A slim sealed can beside the rover's frame holds the wheel-motor drivers. Its lid takes three cables and also holds the circuit board's carrier and one end of the pod. We make 20 a year, for 1.5 MPa of sea water.

Datum: the can's end face, on its axis, y up.

- Can: 58 mm outside, 45 mm seal bore at least 7 mm deep, four M3 threads on a 26 mm radius at 45° to the vertical.
- Cables: three M10 × 1 glands with 7 mm stems and 13 mm hexagons, each sealing on a flat outer face. A spanner must reach them.
- Carrier: rests on the lid's inner face, 7 mm inside the can, with two M3 screws at x = ±6.5, y = −15 mm.
- Frame bracket: one M5 screw from outside at x = 0, y = −14 mm. It carries half the pod's weight.

One turned piece of 6061 does all four jobs. A 7 mm flange, 58 mm across, lies on the can. A 44.85 mm spigot goes 7 mm into the bore, with one O-ring at its middle. Pressure seats the flange, with about 2.4 kN over the bore, so the four M3 screws only hold it at the surface. They lie outside the O-ring.

The glands sit 14 mm from the axis at the top, left and right. Neighbours are 19.8 mm apart, so about 5 mm is left between the hexagons' corners for a thin spanner. Their threads still end inside the O-ring's groove.

The lower part is left for the fixings. The bracket's M5 thread comes from outside and the carrier's two M3 threads from inside, all blind in 14 mm of metal. Their depths overlap, but they lie 6.6 mm apart sideways, which leaves about 2.6 mm between them and no way through for water.

CAD program (CadQuery, mm):

```python
"""Pod cap. z = 0 is its outer face, 7 outside the can's end face, and z points into the can."""

import cadquery as cq

LEAD_IN = 0.5
SEAL_PLAY = 0.15  # of a spigot in its seal bore; hard anodising takes 0.08 of it
COARSE = {2.5: 0.45, 3: 0.5, 4: 0.7, 5: 0.8, 6: 1, 8: 1.25}
CLEAR = {2.5: 2.9, 3: 3.4, 4: 4.5, 5: 5.5, 6: 6.6}
GROOVE = {1.5: (1.2, 2), 2.5: (2, 3)}  # O-ring cord: depth from the bore and width, for 20% squeeze
GLAND_D = 10
SEAL_BORE = 45
SPIGOT_L = 7
POD_D = 58
POD_FLANGE = 7
POD_SCREW_R = 26
POD_SCREWS = (45, 135, 225, 315)
POD_GLANDS = {"supply": (0, 14), "right": (14, 0), "left": (-14, 0)}
POD_BOLT_Y = -14
SLED_SCREWS = [(-6.5, -15), (6.5, -15)]


def blind_tap(d, depth):
    """Cutter for a blind tapped hole from z = 0 up. It has its full size to depth, and the drill goes on beyond."""
    drill_d = d - COARSE[d]
    drill_depth = depth + 2 * COARSE[d]
    return (
        cq.Workplane("XZ")
        .polyline([
            (0, 0),
            (d / 2, 0),
            (d / 2, depth),
            (drill_d / 2, depth),
            (drill_d / 2, drill_depth),
            (0, drill_depth + 0.3 * drill_d),
        ])
        .close()
        .revolve(360, (0, 0, 0), (0, 1, 0))
    )


POD_CAP_L = POD_FLANGE + SPIGOT_L
spigot = SEAL_BORE - SEAL_PLAY

# Flange and spigot
part = (
    cq.Workplane("XY")
    .circle(POD_D / 2)
    .extrude(POD_FLANGE)
    .faces("<Z").edges().chamfer(0.3)
    .union(cq.Workplane("XY").circle(spigot / 2).extrude(POD_CAP_L))
    .faces(">Z").edges().chamfer(LEAD_IN)
)

# O-ring groove
depth, width = GROOVE[1.5]
groove = (
    cq.Workplane("XY", origin=(0, 0, POD_FLANGE + SPIGOT_L / 2 - width / 2))
    .circle(POD_D / 2)
    .circle(SEAL_BORE / 2 - depth)
    .extrude(width)
)
part = part.cut(groove)

# Flange screws and cable glands
screws = (
    cq.Workplane("XY")
    .polarArray(POD_SCREW_R, POD_SCREWS[0], 360, len(POD_SCREWS))
    .circle(CLEAR[3] / 2)
    .extrude(POD_FLANGE)
)
glands = (
    cq.Workplane("XY")
    .pushPoints(list(POD_GLANDS.values()))
    .circle(GLAND_D / 2)
    .extrude(POD_CAP_L)
)
part = part.cut(screws).cut(glands)

# Blind tapped holes: the bolt from outside, the sled screws from inside
part = part.cut(blind_tap(5, 8.5).translate((0, POD_BOLT_Y, 0)))
sled_tap = blind_tap(3, 7.5).rotate((0, 0, 0), (1, 0, 0), 180)
for x, y in SLED_SCREWS:
    part = part.cut(sled_tap.translate((x, y, POD_CAP_L)))

result = part
```
